A weighing beam rocks on one long knife, and we need the seat under each end of it. Take the knife's edge line as datum.

The knife is 4 mm square, set on a corner, so its edge is 90° and points down. It rocks 3° each way in use, and up to about 8.5° if someone lifts the beam. It can also be lifted 1 mm before a hood stops it, and must then fall back into place by itself.

The seat stands in a milled pocket in an iron post: 8 mm wide, 3.2 mm deep along the knife, floor 4 mm below the edge line, bottom corners rounded to 1.7 mm. A flat cover closes the pocket's outer side. Other parts limit the knife's end play.

An off-centre letter can put nearly the whole 9 N on one seat. No oil, some dust. 4,000 a year.

Friction decides everything here, so only the edge may touch. A V of 120° leaves 15° free on each side of the 90° knife, more than the 8.5° of a lifted beam. The V is 2 mm deep, so a knife lifted 1 mm is still inside it and slides back to the bottom.

The material is O1 tool steel, hardened to 60 HRC, because a sharp edge would dent anything soft. The plate is 3 mm thick and laser cut. After hardening, the sides, foot and V are ground; the V is open upwards and at both ends for the wheel.

At 7.92 mm wide it drops into the pocket by hand with 0.08 mm of play. Chamfers of 2.2 mm clear the pocket's round corners, so the plate stands on its ground foot, with 4 mm of steel under the edge.

CAD program (FreeCAD, mm):

```python
"""Fulcrum bearing."""

from math import radians, tan
import FreeCAD as App
import Part
from FreeCAD import Vector

V_ANGLE = 120
POCKET_W = 8
SEAT_T, SEAT_FOOT, SEAT_TOP, SEAT_CHAMFER, SEAT_PLAY = 3, 4, 2, 2.2, 0.08  # the chamfers clear the pocket's round corners
V_SLOPE = 1 / tan(radians(V_ANGLE / 2))

half, lip = (POCKET_W - SEAT_PLAY) / 2, SEAT_TOP / V_SLOPE

# A V plate that stands in the post's pocket, shut in by the cover
points = [
    Vector(x, y, -SEAT_T / 2)
    for x, y in [
        (0, 0),
        (-lip, SEAT_TOP),
        (-half, SEAT_TOP),
        (-half, -SEAT_FOOT + SEAT_CHAMFER),
        (-half + SEAT_CHAMFER, -SEAT_FOOT),
        (half - SEAT_CHAMFER, -SEAT_FOOT),
        (half, -SEAT_FOOT + SEAT_CHAMFER),
        (half, SEAT_TOP),
        (lip, SEAT_TOP),
    ]
]
bearing = Part.Face(Part.makePolygon(points + points[:1])).extrude(Vector(0, 0, SEAT_T))

result = bearing
Part.show(result)
```
